This ring holds the outer race of a thin ball bearing, 52 mm outside and 7 mm wide, on the turning deck of a portable ball launcher. The deck's top is the datum: it is 2.5 mm thick, with a 49 mm hole on the axis, four 3.4 mm holes on a 63 mm circle, and a raised locating ring 72.5 mm inside and 3 mm high. The race rests on the deck and must not lift or shift. A fixed disc 43 mm across turns relative to the deck between 7 and 9 mm height and must stay clear. Rollers elsewhere carry the weight; the bearing takes up to 100 N sideways, which is all that the feet can grip. Outdoor damp, 10,000 a year.

The bearing needs a round seat and a shoulder square to it. I turn both from aluminium tube in one chucking, so they are true to each other without a second setting. 6061-T6 resists damp and takes threads.

The bore is 52 mm and 6.8 mm deep, within 0.05 mm. Above it a 2 mm lip closes in to 49 mm. The race is thus clamped between lip and deck and needs no press fit. A race of this size may be up to 0.12 mm narrower than 7 mm, and in a bore 7 mm deep it could lift by that much. In this one the screws press the lip onto even the narrowest race, and the ring stands 0.03 to 0.25 mm off the deck. The lip leaves 3 mm all round the fixed disc.

The outside is 72 mm, which drops into the deck's ring with 0.25 mm at the side. That leaves a 10 mm wall, enough for four M3 threads on the 63 mm circle with 4 mm of metal toward the bore. Screws come from below; after the deck and the gap over it, an M3x8 has at least 5.25 mm in the thread. Small chamfers lead the bearing in.

The model, in CadQuery:

```python
"""Yaw housing."""

import cadquery as cq

YAW_BEARING = (40, 52, 7)  # 6808
YAW_BOLTS = 63
YAW_HOUSING_D = 72
YAW_SEAT = 6.8  # depth of the bore, within 0.05: the narrowest race is 6.88 wide, so the lip clamps it

r, outer, deep = YAW_HOUSING_D / 2, YAW_BEARING[1], YAW_SEAT

part = (
    cq.Workplane("XZ")
    .polyline([
        (outer / 2, 0.4),
        (outer / 2 + 0.4, 0),
        (r - 0.4, 0),
        (r, 0.4),
        (r, deep + 2),
        (outer / 2 - 1.5, deep + 2),
        (outer / 2 - 1.5, deep),
        (outer / 2, deep),
    ])
    .close()
    .revolve(360, (0, 0, 0), (0, 1, 0))
)
holes = cq.Workplane("XY").polarArray(YAW_BOLTS / 2, 0, 360, 4).circle(3 / 2).extrude(deep + 2)

result = part.cut(holes)
```
